The rear wall of a hanging-file drawer is yours. It joins the two sides and the floor, and keeps folders from sliding out behind.

From the underside of the 0.8 mm floor, the sides rise to 248 mm; their inner faces are 328.4 mm apart. Your outer face is flush with the rear ends of the sides and floor. With the drawer shut, only 3.5 mm remains behind it to a steel weight, so nothing may stick out that way.

When the drawer is slammed, allow for 100 N from the folders, spread over the wall. People reach over the top edge for the rearmost folders. The sides and floor are mild steel sheet, and the whole box is painted after joining. Annual need: 3,000.

Hands pass over the top edge, so it cannot stay raw. It is turned over in a 6 mm hem, which also stiffens the long free edge against the folders. With 3.5 mm behind the drawer, the hem goes inward, as do the flanges.

The sheet is 0.8 mm DC01, matched to the box for spot welding. Three 14 mm flanges lie on the floor and against the two sides. The side flanges end at 241 mm, 7 mm below the top, so the hem can be closed without running into them. At the lower corners the flanges stop short of each other, with 1 mm of relief beyond the bends.

The blank is laser cut, hemmed first and then folded. At this number a press tool would not pay for itself. The powder coat goes on once the box is welded.

CAD program (CadQuery, mm):

```python
"""File back."""

import cadquery as cq

THIN = 0.8
THIN_R = 1
HEM_R, HEM = 0.5, 6
LAP = 14  # spot-welded flanges
RELIEF = 1
BOX_W = 330
FILE_BOX_H = 248
BOX_IN = BOX_W - 2 * THIN

x, h = BOX_IN / 2, FILE_BOX_H
bend = THIN_R + THIN  # outer radius of a bend
corner = bend + RELIEF
top = h - HEM - RELIEF

# Web with the two side flanges
sides = (
    cq.Workplane("XY", origin=(0, 0, THIN + corner))
    .moveTo(-x, LAP)
    .lineTo(-x, bend)
    .tangentArcPoint((-x + bend, 0), relative=False)
    .lineTo(x - bend, 0)
    .tangentArcPoint((x, bend), relative=False)
    .lineTo(x, LAP)
    .lineTo(x - THIN, LAP)
    .lineTo(x - THIN, bend)
    .tangentArcPoint((x - bend, THIN), relative=False)
    .lineTo(-x + bend, THIN)
    .tangentArcPoint((-x + THIN, bend), relative=False)
    .lineTo(-x + THIN, LAP)
    .close()
    .extrude(top - THIN - corner)
)

# Web with the bottom flange and the hem along the top
hem_z = h - HEM_R - THIN
hem_y = 2 * (HEM_R + THIN)
web = (
    cq.Workplane("YZ")
    .moveTo(LAP, THIN)
    .lineTo(bend, THIN)
    .tangentArcPoint((0, THIN + bend), relative=False)
    .lineTo(0, hem_z)
    .tangentArcPoint((hem_y, hem_z), relative=False)
    .lineTo(hem_y, h - HEM)
    .lineTo(hem_y - THIN, h - HEM)
    .lineTo(hem_y - THIN, hem_z)
    .tangentArcPoint((THIN, hem_z), relative=False)
    .lineTo(THIN, THIN + bend)
    .tangentArcPoint((bend, 2 * THIN), relative=False)
    .lineTo(LAP, 2 * THIN)
    .close()
    .extrude(BOX_IN / 2 - corner, both=True)
)

result = sides.union(web)
```
